- Nine signal and supply leads of a motor's encoder enter here, at 5 V and below.
- Datum: centre of the seat, z up, x along the contact rows.
- Seat: plastic platform 27 x 19.5 with corners of 4; lead bore 9.8 x 10; threaded M2 inserts at x = ±8.3, for screws with heads 4 x 1.6.
- Gasket: 12.6 x 12.8 outside, 1.3 wide, 1.5 thick, to be pressed by 20%.
- Contacts: barrel 1.4 across, root 1.0 x 1.6, 5.2 above the barrel; crimped first, then pressed in from below.
- Plug: needs an opening of 10.6 x 7.4, must fit one way only, and is held by four M2 screws at (±7.7, ±4.4) that are undone in service.
- Height up to 9; IP67; 20,000 a year.

Nine barrels of 1.4 must pass a bore 9.8 wide. One row would need far more, so they stand in rows of five and four at a pitch of 2, staggered. The longer row spans 9.4.

The plug's screws are undone in service, so they get metal inserts, in holes 3 across and 4 deep. They share the ends of the block with the two mounting screws, whose heads sink flush in counterbores of 4.3. Only 0.8 stays between the two, which glass-filled PBT moulds well.

A plate of 24.5 x 17.5 sits on the platform with a margin, and the block on it rises to 7.2. The opening is 4 deep; the pins end at 6.4, below the rim. Two ribs on one side key the plug.

Below, a pocket 1.2 deep holds the gasket inside the mounting screws and presses it by 20%. The block's long sides are waisted by 1.

CAD program (build123d, mm):

```python
"""Encoder socket."""

from build123d import *

M2_CLEAR = 2.3
MOULD_DRAFT = 1
SOCKET_GASKET_T = 1.5
SQUEEZE = 0.2
SEAL_POCKET_DEPTH = SOCKET_GASKET_T * (1 - SQUEEZE)
SEAL_W = 1.3
SEAL_INSET = 0.1
SEAL_ROOM = 0.2
NECK_BORE_L = 9.8
NECK_BORE_W = 10
NECK_BORE_R = 1.5
CONTACT_PITCH, CONTACT_FLOOR = 3, 3.2
ENCODER_PLATE = (24.5, 17.5, 2.4, 3.5)  # length, width, height, corner radius
ENCODER_BLOCK = (20.5, 13.5, 4.8, 2.4)
ENCODER_SOCKET_H = ENCODER_PLATE[2] + ENCODER_BLOCK[2]
ENCODER_MOUTH_L, ENCODER_MOUTH_W, ENCODER_MOUTH_R = 10.6, 7.4, 1
ENCODER_WAIST_L, ENCODER_WAIST_DEPTH, ENCODER_WAIST_AT = 10.5, 1, 3.2
ENCODER_SCREW_X, ENCODER_SINK_D, ENCODER_SINK_DEPTH, ENCODER_SINK_GAP = 8.3, 4.3, 1.6, 2.8
PLUG_INSERT_X = 7.7
PLUG_INSERT_Y = 4.4
INSERT_D = 3
INSERT_L = 3
SIGNAL_PITCH = 2
SIGNAL_CONTACTS = [(SIGNAL_PITCH * (k - (n - 1) / 2), y) for n, y in ((5, 1), (4, -1)) for k in range(n)]
SIGNAL_CONTACT = (0.8, 5.2, 1, 1.4, 0.7)
ROOT_PRESS = 0.05
NECK_BORE = (NECK_BORE_L, NECK_BORE_W, NECK_BORE_R)


def around(opening, margin):
    """The outline that lies so far outside an opening of (length, width, corner radius)."""
    length, width, radius = opening
    with BuildSketch() as outline:
        RectangleRounded(length + 2 * margin, width + 2 * margin, radius + margin)
    return outline.sketch


def seal_pocket(opening, room=SEAL_ROOM):
    return around(opening, SEAL_INSET + SEAL_W + room)


top = Plane.XY.offset(ENCODER_SOCKET_H)
with BuildPart() as socket:
    for foot, (length, width, height, radius) in ((0, ENCODER_PLATE), (ENCODER_PLATE[2], ENCODER_BLOCK)):
        with BuildSketch(Plane.XY.offset(foot)):
            RectangleRounded(length, width, radius)
        extrude(amount=height, taper=MOULD_DRAFT)
    with BuildSketch(top):
        with GridLocations(0, ENCODER_BLOCK[1], 1, 2):
            RectangleRounded(ENCODER_WAIST_L, 2 * ENCODER_WAIST_DEPTH, 0.4)
    extrude(amount=ENCODER_WAIST_AT - ENCODER_SOCKET_H, taper=MOULD_DRAFT, mode=Mode.SUBTRACT)
    with BuildSketch(top):
        RectangleRounded(ENCODER_MOUTH_L, ENCODER_MOUTH_W, ENCODER_MOUTH_R)
        with GridLocations(2 * CONTACT_PITCH, 0, 2, 1), Locations((0, ENCODER_MOUTH_W / 2)):
            Rectangle(1, 1.2, mode=Mode.SUBTRACT)
    extrude(amount=CONTACT_FLOOR - ENCODER_SOCKET_H, taper=MOULD_DRAFT, mode=Mode.SUBTRACT)
    with BuildSketch(top):
        with GridLocations(2 * ENCODER_SCREW_X, 0, 2, 1):
            Circle(ENCODER_SINK_D / 2)
        with GridLocations(ENCODER_BLOCK[0], 0, 2, 1):
            Rectangle(ENCODER_SINK_D, ENCODER_SINK_GAP)
    extrude(amount=-ENCODER_SINK_DEPTH, mode=Mode.SUBTRACT)
    with Locations(top):
        with GridLocations(2 * ENCODER_SCREW_X, 0, 2, 1):
            Hole(M2_CLEAR / 2)
        with GridLocations(2 * PLUG_INSERT_X, 2 * PLUG_INSERT_Y, 2, 2):
            Hole(INSERT_D / 2, INSERT_L + 1)
    extrude(seal_pocket(NECK_BORE), SEAL_POCKET_DEPTH, mode=Mode.SUBTRACT)  # for the gasket
    with Locations(*SIGNAL_CONTACTS):
        Hole((SIGNAL_CONTACT[2] - ROOT_PRESS) / 2)

result = socket.part
```
